Eight of these conductors, side by side at 1 mm pitch, take 150 A from an IGBT chip past its diode to a copper band. Heights are from the copper surface, y from the IGBT's centre.

The IGBT's top metal is 11 mm square. The diode's is 8 mm square, centred at y −11.5. Both surfaces are 0.24 mm up and about 0.1 mm of silicon lies under them, so they bear no heavy pressure or heat. The IGBT's gate pad, 1.4 mm square and centred at y 4.8, lies in a notch in the top metal that starts at y 3.85; no conductor may touch it. The band is 5 mm wide, centred at y −20.5, at height 0. Each conductor must connect to all three.

The chips' edges, and the copper under them that ends at y −17, can be 1200 V away from the conductor, so pass over them with about 0.8 mm or more. Gel covers everything to 6.5 mm. Chips and copper expand differently between −40 and 150 °C. Yearly need: 6.4 million.

Thin chips and millions of joints point to ultrasonic wedge bonding, which needs no solder or heat. The conductor is soft aluminium wire, looped and cut by the bonder.

Each wire carries 150 / 8 = 19 A, and I allow 25 A at 0.5 mm diameter. Eight such wires span 7.5 mm, inside the diode's 8 mm of metal.

There are four flat feet, each 1.4 mm long with the start of its bends. Two are on the IGBT, 6 mm apart, so that the current is gathered from more of its surface. The outer one ends at y 3.7, 0.4 mm short of the gate pad. One is on the diode and the last on the copper band.

Between feet the wire rises in loops 1.2 to 1.5 mm high, with bends of 1 mm radius. The highest point of the last loop lies over the diode's edge, and the wire still clears the end of the lower copper by about 1 mm. The loops also flex as the parts expand. All of it lies in one plane, as a wedge bonder works.

CAD program (FreeCAD, mm):

```python
"""Power bond.

y is from the IGBT's centre. z = 0 is the wire's axis at its foot on the copper band, 0.22 above the copper surface:
the wire's radius less 0.03 by which the foot is squashed.
"""

import math

import FreeCAD as App
import Part
from FreeCAD import Vector

TILE_L = 37
GAP = 1
EMITTER_L = 5
BACK_L = TILE_L - 2 * GAP
TILE_Y = (TILE_L + GAP) / 2
EMITTER_Y = TILE_Y - (BACK_L - EMITTER_L) / 2
CHIP_T = 0.12
METAL_T = 0.02
IGBT_Y = 24.5
DIODE_Y = 13
CHIP_SOLDER_T = 0.1
CHIP_H = CHIP_SOLDER_T + CHIP_T + METAL_T
WIRE_D = 0.5
STITCH = 3
BOND_L = 1.4
LOOP_H = 1.6
BOND_BEND = 2  # bend radius in wire diameters


def bond_path(foot, *bonds):
    """Centre line (y, z) of a bond wire: a flat foot at each bond and a loop to the next."""
    path = []
    for y, z in bonds:
        if path:
            start, span = path[-1][0], y - foot / 2 - path[-1][0]
            path.append((start + span / 2, min(LOOP_H, span / 2)))
        path += [(y - foot / 2, z), (y + foot / 2, z)]
    return path


def fillet_polyline(points, radius):
    """Wire through the points, with an arc of the given radius at each inner corner."""
    edges = []
    start = points[0]
    for before, corner, after in zip(points, points[1:], points[2:]):
        a = (before - corner).normalize()
        b = (after - corner).normalize()
        half = a.getAngle(b) / 2
        setback = radius / math.tan(half)
        arc_start = corner + a * setback
        arc_mid = corner + (a + b).normalize() * (radius / math.sin(half) - radius)
        arc_end = corner + b * setback
        edges.append(Part.LineSegment(start, arc_start).toShape())
        edges.append(Part.Arc(arc_start, arc_mid, arc_end).toShape())
        start = arc_end
    edges.append(Part.LineSegment(start, points[-1]).toShape())
    return Part.Wire(edges)


POWER_PATH = bond_path(BOND_L, (EMITTER_Y - IGBT_Y, 0), (DIODE_Y - IGBT_Y, CHIP_H), (-STITCH, CHIP_H), (STITCH, CHIP_H))
path = [Vector(0, y, z) for y, z in POWER_PATH]
d = WIRE_D

spine = fillet_polyline(path, BOND_BEND * d)
profile = Part.Wire([Part.makeCircle(d / 2, path[0], Vector(0, 1, 0))])

result = spine.makePipeShell([profile], True, False)
Part.show(result)
```
